- Joins a gearmotor to the worm that lifts a robot's arm, and carries that worm.
- Datum: the worm's middle, positive away from the motor.
- Bought worm: 17.04 mm bore, from -38 to 38 mm, with a 5 mm cross hole at -30 mm for a pin.
- Two angular contact bearings, 17 mm bore and 12 mm wide, lie against the worm's ends and take its thrust directly.
- Motor: face at -66 mm, shaft 10 mm in diameter and 20 mm long. Its 3 mm key lies 3 to 14 mm from the face and stands 6.5 mm from the axis.
- A closed cap leaves room up to 53 mm.
- Torque up to 7.5 N m, both ways, about 60 rpm, in grease.
- One per robot, 60 a year.

Worm and bearings all have a 17 mm bore, so the shaft is a plain 17 mm bar, 113 mm long, turned in one setting with chamfered ends. It needs no shoulders, because the thrust passes from the worm straight into the bearings.

The motor's shaft enters a 10 mm bore, 20 mm deep. That saves a coupling and its length. The bore leaves a 3.5 mm wall, and the key's slot goes right through it. At 7.5 N m the key presses with 1.5 kN on a strip about 1.5 mm high and 11 mm long, some 90 MPa. That is why I take 42CrMo4. The slot ends just short of the bearing, which therefore sits on an unbroken surface.

The cross hole is reamed to 4.98 mm, so the pin is tight in the shaft. It carries only torque, about 440 N on each side.

The part in FreeCAD (millimetres):

```python
"""Worm shaft."""

import FreeCAD as App
import Part
from FreeCAD import Vector

LEAD_IN = 0.5
TIGHT = {3: 2.99, 4: 3.98, 5: 4.98, 6: 5.98, 8: 7.98}  # undersize reamers for pressed dowels
SHOULDER_HALF = 54
SHOULDER_NECK = 22
SHOULDER_PIN = (5, 20, -30)
SPIGOT_H = 4
ADAPTER_T = 12
X_POS = Vector(1, 0, 0)


def slot(a, b, width):
    """A slot in the YZ plane, along z from a to b, with its round end beyond b."""
    r = width / 2
    corners = [Vector(0, r, b), Vector(0, r, a), Vector(0, -r, a), Vector(0, -r, b)]
    edges = [Part.makeLine(p, q) for p, q in zip(corners, corners[1:])]
    edges.append(Part.Arc(corners[-1], Vector(0, 0, b + r), corners[0]).toShape())
    return Part.Face(Part.Wire(edges))


def turned(profile):
    points = [Vector(r, 0, z) for r, z in profile]
    face = Part.Face(Part.makePolygon(points + points[:1]))
    return face.revolve(Vector(0, 0, 0), Vector(0, 0, 1), 360)


def worm_pin_hole(d):
    return Part.makeCylinder(d / 2, 2 * SHOULDER_NECK, Vector(-SHOULDER_NECK, 0, SHOULDER_PIN[2]), X_POS)


WORM_TAIL, WORM_NOSE = SHOULDER_HALF + ADAPTER_T - 3, SHOULDER_HALF - SPIGOT_H
WORM_KEY_SLOT = (-WORM_TAIL - 5, 11 - WORM_TAIL)
WORM_SHAFT = [
    (0, 20 - WORM_TAIL),
    (5, 20 - WORM_TAIL),
    (5, -WORM_TAIL),
    (8.5 - LEAD_IN, -WORM_TAIL),
    (8.5, -WORM_TAIL + LEAD_IN),
    (8.5, WORM_NOSE - LEAD_IN),
    (8.5 - LEAD_IN, WORM_NOSE),
    (0, WORM_NOSE),
]

shaft = turned(WORM_SHAFT)
shaft = shaft.cut(slot(*WORM_KEY_SLOT, 3.1).extrude(X_POS * 10))  # takes the motor's key
shaft = shaft.cut(worm_pin_hole(TIGHT[SHOULDER_PIN[0]]))

result = shaft
Part.show(result)
```
